Each shelf in a cell-culture incubator slides on a pair of these, one on either side. Users move them to other heights and take them out for the autoclave, without tools.

- Each hangs between two uprights, in slots 405 mm apart. The slots are 2 mm wide and 11 mm high, in a 1 mm wall with 11 mm free behind it.
- Facing uprights are 466 mm apart. The shelf between them is 450 mm wide and 12 mm high, and slides on its turned-down sides.
- Load: 43 N a rail, half of the 70 N on a shelf and the shelf's own 16 N.
- Drawn out 200 mm, the shelf has its middle 169.5 mm in front of the midpoint between the uprights. It must not tip.
- Lifting the shelf's front must not unhook the rail.
- One piece should fit both sides.
- Wet air at 37 to 45 °C; 121 °C in the autoclave.
- Eight per cabinet, so 24,000 a year.

To keep a drawn shelf from tipping, the ledge must reach past the shelf's middle. It is 398 mm long, so it ends 199 mm in front of the midpoint, 29 mm beyond that middle.

The rail is a C-section 16 mm high, stamped from 1 mm stainless 304; 24,000 a year pays for the dies. The shelf slides on a 16 mm ledge. A 7 mm lip above, with 2 mm of play, holds the shelf's back down if someone leans on its front. The webs leave 454 mm between them, or 4 mm of play across.

Each end has a hook with a 6 mm neck and a 10.5 mm head. The head passes the 11 mm slot only near mid-height, then drops 2.5 mm and catches below. Levered up, it catches above instead. Both ends are alike, so the rail fits either side.

Drawn out, nearly all 43 N hangs on the front hook: 43 N × 8.5 mm / 6 mm³ = 61 MPa in its neck.

The model, in CadQuery:

```python
"""Shelf rail."""

import cadquery as cq

T = 1
UPRIGHT_Y = (130, 535)
RAIL_H, RAIL_GAP, RAIL_NECK, RAIL_BARB = 16, 5, 6, 2.25

half, web, low = (UPRIGHT_Y[1] - UPRIGHT_Y[0] + T) / 2, -RAIL_GAP - T, -RAIL_H / 2
barb = [(-1, 0), (T + 0.4, 0), (T + 0.4, 0.8 - RAIL_BARB), (T + 1.2, -RAIL_BARB), (7, -RAIL_BARB)]

channel = (
    cq.Workplane("XZ")
    .polyline([
        (web - 16, low), (web + T, low), (web + T, low + RAIL_H), (web - 7, low + RAIL_H),
        (web - 7, low + RAIL_H - T), (web, low + RAIL_H - T), (web, low + T), (web - 16, low + T),
    ])
    .close()
    .extrude(half - 4, both=True)
    .edges("|Y").filter(lambda e: abs(e.Center().x - web) < 0.01).fillet(T)
    .faces(">X").edges("|Y").fillet(2 * T)
)

ends = (
    cq.Workplane("XY")
    .polyline([
        (0, half), (web, half), (web, -half), (0, -half),
        (0, T - half), (web + T, T - half), (web + T, half - T), (0, half - T),
    ])
    .close()
    .extrude(RAIL_H / 2 - 2, both=True)
    .edges("|Z").filter(lambda e: abs(e.Center().x - web - T) < 0.01).fillet(T)
    .faces("<X").edges("|Z").fillet(2 * T)
)

# barbed both ways: levered up, it catches above the slot
hook = (
    cq.Workplane("XZ")
    .workplane(offset=half - T)
    .polyline(barb + [(u, RAIL_NECK - v) for u, v in barb[::-1]])
    .close()
    .extrude(T)
)

result = channel.union(ends).union(hook).union(hook.mirror("XZ"))
```
